- Holds a sliding lock block in its slot inside a port adapter, and ends the twist of the port.
- Datum: the ledge it lies on, z = 0; radii from the lens axis; angles anticlockwise from the slot's middle, seen from the front.
- Two M2.5 threads at radius 54, ±17°.
- Block below the ledge: radius 53.5 to 59.7. Its upper part, radius 57.1 to 59.7 and −9.8° to 6.8°, must rise through to z = 6.4.
- Port lugs: 20° wide, radius 56.5 to 59.5, z = 3.4 to 6.4. They enter centred on 0° and 45° and turn 20° clockwise.
- Fixed lugs overhead: underside at z = 6.5, inner radius 57. The part has to get in past them.
- 15 N·m on the port; salt water splashes.
- 600 a year.

After the twist, one port lug begins at 15°. A post with its face at 14.8° stops it there. The post's other face, at 10.4°, stands just behind the entering lug and bars a twist the wrong way.

Post and plate are one piece of 6061-T6, milled and anodised. The port's 15 N·m is 257 N on the post, 2.4 mm above the plate. Over a section 4.5 mm deep along the push and 2.6 wide, that bends it with 71 MPa.

The plate is 2.4 mm thick, 1 mm below the port's lugs, with countersunk screws so nothing stands up. A notch lets the block's upper part through while the plate covers its wider foot.

The post is 6.2 mm high, so the piece can be lowered inside the fixed lugs and slid 4 mm outward beneath them.

CAD program (FreeCAD, mm):

```python
"""Keeper."""

import FreeCAD as App
import Part
from FreeCAD import Vector
from math import cos, radians, sin

twist = 20
lug_r = 57
lugs = 8
port_lug_angle = 20
gap_w = 6.4
port_play = 0.2                                                                        # degrees, at the bolt and at the stop
bolt_face = port_lug_angle / 2 - twist + port_play
stop_face = 360 / lugs - port_lug_angle / 2 - twist - port_play
screw_hole = 2.9
screw_head = 5.6
bolt_angle = 16.6
keeper_r, keeper_w, keeper_t, keeper_angle, keeper_screw_r = 55, 9.4, 2.4, 17, 54
post_angle, post_h = 4.4, 6.2                                                          # the port's stop
bolt_r = lug_r + 0.1
up = Vector(0, 0, 1)


def polar(radius, angle):
    return Vector(radius * cos(radians(angle)), radius * sin(radians(angle)), 0)


keeper_screws = [polar(keeper_screw_r, side * keeper_angle) for side in (-1, 1)]


def arc_slot(radius, start, end, width):
    """A round-ended arc."""
    inner, outer = radius - width / 2, radius + width / 2
    return Part.Face(Part.Wire([
        Part.makeCircle(outer, Vector(), up, start, end),
        Part.makeCircle(width / 2, polar(radius, end), up, end, end + 180),
        Part.makeCircle(inner, Vector(), up, start, end),
        Part.makeCircle(width / 2, polar(radius, start), up, start + 180, start + 360),
    ]))


def sector(inner, outer, start, end):
    """A part of a ring."""
    return Part.Face(Part.Wire([
        Part.makeCircle(outer, Vector(), up, start, end),
        Part.makeLine(polar(outer, end), polar(inner, end)),
        Part.makeCircle(inner, Vector(), up, start, end),
        Part.makeLine(polar(inner, start), polar(outer, start)),
    ]))


def keeper_plate():
    """A plate over the block's slot, notched for the bolt."""
    notch = arc_slot(bolt_r - 0.2 + gap_w / 2, bolt_face, bolt_face + bolt_angle, gap_w)
    plate = arc_slot(keeper_r, -keeper_angle, keeper_angle, keeper_w)
    return plate.extrude(up * keeper_t).cut(notch.extrude(up * keeper_t))


def post():
    """The stop that ends the port's twist; post and bolt together fill the space between two of its lugs."""
    return sector(bolt_r, keeper_r + keeper_w / 2, stop_face - post_angle, stop_face).extrude(up * post_h)


keeper = keeper_plate()
for screw in keeper_screws:
    head_h = screw_head / 2                                                            # 90 degree countersink
    keeper = keeper.cut(Part.makeCylinder(screw_hole / 2, keeper_t, screw))
    keeper = keeper.cut(Part.makeCone(0, screw_head / 2, head_h, screw + up * (keeper_t - head_h)))
keeper = keeper.fuse(post()).removeSplitter()

result = keeper
Part.show(result)
```
